A gantry's ram is a welded tube, too long to machine in our shop, yet it carries ground profile rails. Design the base between one rail and the tube.

- Tube face: 10 mm wall. Datum is the rail's centre line; the tube's corner radius starts 35 mm outboard of it, and a rack's base begins at least 62 mm inboard.
- Rail: 45 mm wide, 3,780 mm long, 36 M12 screws at 105 mm pitch, the first half a pitch from the end. Its underside stands 20 mm off the tube.
- The top 4 mm of that height is levelling compound, cast in place, with a shoulder at least 7 mm wide along one side of the rail.
- Up to 15 kN sideways at a guide block in service, and 40 to 50 kN in a rare end-stop hit.
- Our saw takes 6 m. Yearly need: 24.

The tube's 10 mm wall is too thin for a good M12 thread, and its face isn't straight enough for a rail. A welded strip cures the first; the cast compound cures the second. So the strip needs no machined face, only threads.

It is S235 flat bar, 60 x 16 mm, which with 4 mm of compound makes the 20 mm height. Sixty millimetres leaves 7.5 mm beside the 45 mm rail for the shoulder, which takes the side load together with the screws' grip; the rare 40 to 50 kN is to be tested. It also ends 5 mm short of the tube's corner radius, where the weld still has flat wall.

One length of 3,780 mm fits the saw, so there is no joint under the rail. The 36 M12 holes pass right through the strip and are drilled and tapped after welding, when the strip no longer moves. The tube's wall then closes them from behind, so the drill runs on 3 mm into it, 6 mm at its point, against a depth stop that saves the rest of the 10 mm. That makes room for the lead of a bottoming tap, and leaves full thread in some 15 of the strip's 16 mm.

The model, in build123d:

```python
"""Z rail pad."""

from collections import namedtuple
from build123d import *

OUT, IN, BACK, FRONT, UP, DOWN = (Vector(v) for v in ((1, 0, 0), (-1, 0, 0), (0, 1, 0), (0, -1, 0), (0, 0, 1), (0, 0, -1)))
ON_Z = (Align.CENTER, Align.CENTER, Align.MIN)


def both(v):
    return -v, v


def grid(xs, ys):
    return [(x, y) for x in xs for y in ys]


def row(count, pitch):
    return [(k - (count - 1) / 2) * pitch for k in range(count)]


Guide = namedtuple("Guide", "w h pitch screw bore block_w block_h block_l steel_l holes thread")
GUIDE_45 = Guide(45, 31.1, 105, 12, (20, 17), 86, 60, 139, 97, grid(both(30), both(30)), 12)
PAD_W = 60
PAD_T = 20
BED_T = 4
LONG_RAIL = 36


def rounds(d, points, way, length, mode=Mode.ADD):
    with Locations(*[Plane(Vector(p), z_dir=way) for p in points]):
        Cylinder(d / 2, length, align=ON_Z, mode=mode)


def holes(d, points, way, depth):
    rounds(d, points, way, depth, Mode.SUBTRACT)


def through(d, spots, t):
    holes(d, [(x, y, 0) for x, y in spots], UP, t)


count = LONG_RAIL

with BuildPart() as part:
    Box(count * GUIDE_45.pitch, PAD_W, PAD_T - BED_T, align=ON_Z)
    through(GUIDE_45.screw, grid(row(count, GUIDE_45.pitch), (0,)), PAD_T)

result = part.part
```
